- Closes the front of a 400 mm wide benchtop instrument platform and holds its three push buttons.
- Datum: the middle of the front, at bench level. Sizes are (across, up) in mm.
- Corner posts, painted like the panel: their rounded noses begin at ±193 before paint. Their seating faces lie 2.28 behind the case's outer face, with M3 threads at (±188, 18) and (±188, 58).
- Base plate: its front edge, from 3 to 13 up, lies in the same plane as the seating faces, with an M3 thread at (0, 8).
- Buttons: M19 x 1 thread, 22 mm bezel, rear nut, at (-70, 33), (0, 33) and (70, 33).
- Above, a floating table overhangs the panel. Its underside is 78 up and may sink 0.5; from 70 up its inner plate hangs 4 behind the outer face and sways 1. Touch neither.
- 200 needed a year.
- Pressed by hand and wiped with alcohol.

This is a flat sheet between two posts, so it is laser-cut from aluminium 5052-H32; the screw holes are then drilled and countersunk in a jig.

The 2.28 mm sheet fills the step between the posts' seating faces and the outer face, so the front is flush. It also suits the countersinks: an M3 head needs (6.72 - 3.4) / 2 = 1.66 mm of depth, which leaves a 0.62 mm land.

The width is 385.4 mm, 0.3 mm short of the nose at each end before paint. The panel runs from 3 to 73 mm above the bench, so the sunken overhang keeps 4.5 mm of air, the swaying inner plate 0.7.

Four screws hold the ends. The buttons are pressed in the middle of the 376 mm between them, so a fifth screw ties the lower edge to the base there. Button holes are 19.4 mm for the 19 mm threads.

The sheet is powder coated against the alcohol. The width leaves room for this: about 0.08 mm of coat on the panel's edge and as much on the post's nose would overfill a 0.1 mm gap by 0.06 mm, but the 0.3 mm gap keeps 0.14 mm at each end once coated. The coat closes the button holes to 19.24 mm; cut at 19.2 mm, they would end at 19.04 mm, only 0.04 mm over the thread.

The model, in CadQuery:

```python
"""Front panel."""

import cadquery as cq

WIDTH = 400
EDGE_R = 7
SHEET = 2.28
FOOT_H = 3
PANEL_H = 70
SCREW_INSET, SCREW_Z, SILL_SCREW_Z = 12, (18, 58), 8
BUTTON_PITCH = 70
BUTTON_Z = 33
BUTTON_THREAD = 19
CLEAR = {2.5: 2.9, 3: 3.4, 4: 4.5, 5: 5.5, 6: 6.6}
COUNTERSINK = 2.24
REAR_HOLES = [(s * (WIDTH / 2 - SCREW_INSET), z) for s in (-1, 1) for z in SCREW_Z]
FRONT_HOLES = REAR_HOLES + [(0, SILL_SCREW_Z)]
BUTTON_HOLES = [(s * BUTTON_PITCH, BUTTON_Z) for s in (-1, 0, 1)]
length = WIDTH
screws = FRONT_HOLES
holes = BUTTON_HOLES
d = BUTTON_THREAD

result = (
    cq.Workplane("XY")
    .center(0, FOOT_H + PANEL_H / 2)
    .rect(length - 2 * EDGE_R - 0.6, PANEL_H)  # 0.3 at each end, for the coats on panel and post
    .extrude(-SHEET)
    .center(0, -(FOOT_H + PANEL_H / 2))
    .pushPoints(holes)
    .hole(d + 0.4)  # the coat takes 0.16 of this
    .pushPoints(screws)
    .cskHole(CLEAR[3], COUNTERSINK * 3, 90)
)
```
